Bring a robot's wiring out of its electronics box and keep the box at IP67. Five a year. Datum: the outer face of the box's 3 mm wall, y = 0 and outward; x from mid-wall, z from the box's underside.

- The wall has a 17 mm hole at x -4, z 25.
- Eight leads, each of three 1 mm wires, pass it. Outside they form a bundle in spiral wrap, 9.2 mm across, which must leave toward -x.
- A vent with a 10 mm hexagon, 4 mm high, sits at x -25, z 21. The lid starts at z 38.
- The part also holds the power key upright at x 22: a blade 22 x 4.5 mm, 22 mm long up to its head, lower end at z 7. Two sprung barbs, 1.1 mm proud, sit 2.5 to 3.3 mm above that end. The key's magnet works a switch through the wall, so keep it close. Splash water must drain.

Water creeps along wires, so every wire must be wetted by potting all round. A cup, 13.6 mm wide and 10 mm deep, ends in a dam with 24 holes of 1.1 mm, which keeps the wires at least 1 mm apart. The cup stands upright on the bench while epoxy is poured. Holes, funnel and elbow in one piece call for printing, and resin comes out watertight.

The elbow turns the bundle on an 11 mm radius toward -x and passes over the vent. Its mouth grips the first turn of the wrap. A plate, 52 x 31 mm, gives the glue a broad seat on the wall; at 1.5 mm thick it keeps the magnet close.

The key's pocket is 22.6 x 5.1 mm, which is 0.3 mm of play all round, and 21.5 mm high, so the head stays outside. Windows 4.2 mm high at its foot catch the barbs and let water out.

The model, in build123d:

```python
"""Cable entry. Elbow that takes the harness into the far wall, with a cup that is potted upright on the bench, and the pocket of the arming key.
The wall's outer face is y = 0"""

from build123d import *

LEAD_IN, BOND = 0.5, 0.2  # chamfer where a piece goes in, and the thickness of a glue line
RAYS = 8
BOX_WALL = 3
ENTRY_X, ENTRY_Z, ENTRY_HOLE, ENTRY_BORE, ELBOW_D, ELBOW_R, ELBOW_Y, MOUTH_L = -4, 25, 17, 8, 13, 11, 3, 12
CUP_BORE, CUP_L, DAM_T, DAM_HOLE, CUP_RING, CUP_SPREAD = 13.6, 10, 1.5, 1.1, 4.6, 1.2  # the dam holds the wires 1 mm apart in the potting
CUP_Y = -BOX_WALL - DAM_T - CUP_L  # mouth of the cup
PLATE_X, PLATE_Z, PLATE_T = (-15, 37), (5, 36), 1.5
KEY_X = 22
KEY_Z = 7
KEY_W = 22
KEY_T = 4.5
KEY_PLAY = 0.3
POCKET_WALL = 2
POCKET_H = 21.5
BARB = 1.1
BARB_AT = 2.5
BARB_LAND = 0.8
WRAP_BORE = 7.8
WRAP_T = 0.7
UP = (Align.CENTER, Align.CENTER, Align.MIN)
DOWN = (Align.CENTER, Align.CENTER, Align.MAX)


def across_entry(y):
    """The plane across the cable entry, that far outside the far wall."""
    return Plane((ENTRY_X, y, ENTRY_Z), x_dir=(0, 0, 1), z_dir=(0, 1, 0))


def bundle(ring):
    """Where the eight leads lie in the harness's section: seven round one."""
    return [Rot(0, 0, k * 360 / (RAYS - 1)) * Pos(ring, 0) for k in range(RAYS - 1)] + [Pos()]


def strands(spread):
    """Where its three wires lie in a lead."""
    return [Rot(0, 0, 60 + 120 * k) * Pos(spread, 0) for k in range(3)]


def dam_holes():
    return [(lead * wire).position for lead in bundle(CUP_RING) for wire in strands(CUP_SPREAD)]


pocket_w, pocket_t, on_plate = KEY_W + 2 * KEY_PLAY, KEY_T + 2 * KEY_PLAY, (Align.CENTER, Align.MIN, Align.MIN)
with BuildPart() as entry:
    with BuildSketch(Plane.XZ):
        with Locations((sum(PLATE_X) / 2, sum(PLATE_Z) / 2)):
            RectangleRounded(PLATE_X[1] - PLATE_X[0], PLATE_Z[1] - PLATE_Z[0], POCKET_WALL)
    extrude(amount=-PLATE_T)
    with Locations(across_entry(0)):
        Cylinder(ENTRY_HOLE / 2 - BOND, -CUP_Y, align=DOWN)
        Cylinder(ELBOW_D / 2, ELBOW_Y, align=UP)
    chamfer(entry.edges().group_by(Axis.Y)[0], LEAD_IN)
    with Locations(across_entry(CUP_Y)):
        Cylinder(CUP_BORE / 2, CUP_L, align=UP, mode=Mode.SUBTRACT)
    with Locations(across_entry(-BOX_WALL)):  # the dam, and the funnel behind it
        Cone(CUP_BORE / 2, ENTRY_BORE / 2, BOX_WALL + ELBOW_Y, align=UP, mode=Mode.SUBTRACT)
        with Locations(*dam_holes()):
            Cylinder(DAM_HOLE / 2, DAM_T, align=DOWN, mode=Mode.SUBTRACT)
    with BuildSketch(across_entry(ELBOW_Y)):
        Circle(ELBOW_D / 2)
        Circle(ENTRY_BORE / 2, mode=Mode.SUBTRACT)
    revolve(axis=Axis((ENTRY_X - ELBOW_R, ELBOW_Y, 0), (0, 0, 1)), revolution_arc=90)
    with BuildSketch(Plane.YZ.offset(ENTRY_X - ELBOW_R)):  # mouth that takes the first turn of the wrap
        with Locations((ELBOW_Y + ELBOW_R, ENTRY_Z)):
            Circle(ELBOW_D / 2)
            Circle(WRAP_BORE / 2 + WRAP_T - 0.02, mode=Mode.SUBTRACT)
    extrude(amount=-MOUTH_L)
    with Locations((KEY_X, PLATE_T, KEY_Z - POCKET_WALL)):
        Box(pocket_w + 2 * POCKET_WALL, pocket_t + POCKET_WALL, POCKET_H + POCKET_WALL, align=on_plate)
    with Locations((KEY_X, PLATE_T, KEY_Z)):
        Box(pocket_w, pocket_t, POCKET_H, align=on_plate, mode=Mode.SUBTRACT)
        Box(pocket_w + 2 * POCKET_WALL, pocket_t, BARB_AT + BARB_LAND + BARB - KEY_PLAY + 0.1, align=on_plate, mode=Mode.SUBTRACT)  # windows for the barbs, which also drain it

result = entry.part
```
